Each skateboard wheel turns between two of these, one against the truck's aluminium arm and one against the axle nut.

- Axle: 7.94 mm across, threaded at the tip.
- Neighbour: a 608 bearing, 8 mm bore. Only its inner race may be touched, which is about 12 mm across; the shield beside it must run free.
- The axle end is 33.5 mm long. Bearings and spacer take 24 mm and the nut 6.3 mm.
- Side load: 500 N.
- Riders take them off and refit them by hand, in all weathers.
- Four to a truck: 200,000 a year.

With 200,000 a year, this should be one stroke of a press: DC01 strip, pierced and blanked together, then zinc plated.

The outside is 11 mm, inside the edge of the inner race, so the washer cannot drag on the shield. The 8.2 mm bore drops over the axle with 0.13 mm a side. That leaves a ring 1.4 mm wide, more than the strip's 0.8 mm thickness, which the punch needs.

Two washers use 1.6 mm of the 3.2 mm to spare on the axle end, and the other 1.6 mm shows as thread past the nut. On 42 mm² the side load is only 12 MPa, so soft steel is enough.

CAD program (OpenSCAD, mm):

```openscad
// Axle washer.

$fn = 96;

// bears on the inner race of a 608
shim_d = 11;
shim_bore = 8.2;
shim_t = 0.8;

eps = 0.01;

module washer() {
    difference() {
        cylinder(d = shim_d, h = shim_t);
        translate([0, 0, -eps])
            cylinder(d = shim_bore, h = shim_t + 2 * eps);
    }
}

washer();
```
